In the bakelite head of a prosthetic knee, an M10 × 1 screw sets how far the leg straightens, and this part gives it its thread. The datum is the wall that the screw passes through at a right angle. The leg's push on the screw's nose, up to 3.1 kN at the proof load, drives it into the wall. A 12 mm collar on the screw's far end must be stopped 7 mm inside the wall, which ends its outward travel. An M4 lock screw with a slim tip comes in from the side, 3.5 mm inside the wall. A swivelling cup works close in front, so no more than 1.1 mm may stand out. Sweat can reach it.

Bakelite would crumble under a fine thread that is reset and loaded at every step, so the thread is cut in a turned bush of stainless 303. Its 12.95 mm body is bonded into a 13 mm hole.

The push goes inward, so I put a 16 mm flange on the outer face: it bears on the wall, and the bond carries none of the thrust. Allowing for the hole's chamfer, 56 mm² of wall takes 3.1 kN, about 55 MPa. The flange is 1 mm thick, just under what the cup allows. The bush is tapped through all its 8 mm, and its inner end, 7 mm in, is the face that meets the screw's collar. One 4.2 mm cross hole lets the lock screw through to the thread.

The part in build123d (millimetres):

```python
"""Stop bush."""

import math
from build123d import *

LEAD = 0.4
SLIP = 0.05  # play of spigots and bonded seats
STOP_THREAD_D = 10
STOP_LOCK_HOLE_D = 4.2
STOP_BUSH_D, STOP_BUSH_L, STOP_FLANGE_D, STOP_FLANGE_T = 13, 7, 16, 1
STOP_WALL = 8.5
STOP_LOCK = 12
SUB = Mode.SUBTRACT


def tan(angle):
    return math.tan(math.radians(angle))


def half_section(corners):
    """The sketch of a round piece through corners (diameter, height), or (diameter, height, chamfer)."""
    spots, outline = [Vector(c[0] / 2, c[1]) for c in corners], []
    for k, (corner, spot) in enumerate(zip(corners, spots)):
        beside = (spots[k - 1], spots[(k + 1) % len(spots)])
        outline += [spot + (other - spot).normalized() * corner[2] for other in beside] if len(corner) > 2 else [spot]
    with BuildSketch(Plane.XZ) as sketch:
        with BuildLine():
            Polyline(outline, close=True)
        make_face()
    return sketch.sketch


def turn(*corners, mode=Mode.ADD):
    revolve(half_section(corners), Axis.Z, mode=mode)


def bore(mouth, *steps, lead=0.0, tip=180):
    """A hole into the plane mouth, in steps of (diameter, depth), with a lead-in and a drill's point of the angle tip."""
    first, depth = steps[0][0], 0
    corners = [(0, 0), (first + 2 * lead, 0), (first, -lead)] if lead else [(0, 0), (first, 0)]
    for k, (d, end) in enumerate(steps):
        corners += [(d, -depth)] * bool(k) + [(d, -end)]
        depth = end
    corners.append((0, -depth - steps[-1][0] / 2 * tan(90 - tip / 2)))
    with BuildPart() as drill:
        turn(*corners)
    add(mouth.location * drill.part, mode=SUB)


def facing(origin, normal):
    return Plane(origin=origin, z_dir=normal)


with BuildPart() as bush:
    outside = STOP_BUSH_D - SLIP
    turn((STOP_THREAD_D, -STOP_FLANGE_T), (STOP_FLANGE_D, -STOP_FLANGE_T), (STOP_FLANGE_D, 0), (outside, 0), (outside, STOP_BUSH_L, LEAD), (STOP_THREAD_D, STOP_BUSH_L))
    bore(facing((STOP_BUSH_D, 0, STOP_LOCK - STOP_WALL), (1, 0, 0)), (STOP_LOCK_HOLE_D, STOP_BUSH_D))

result = bush.part
```
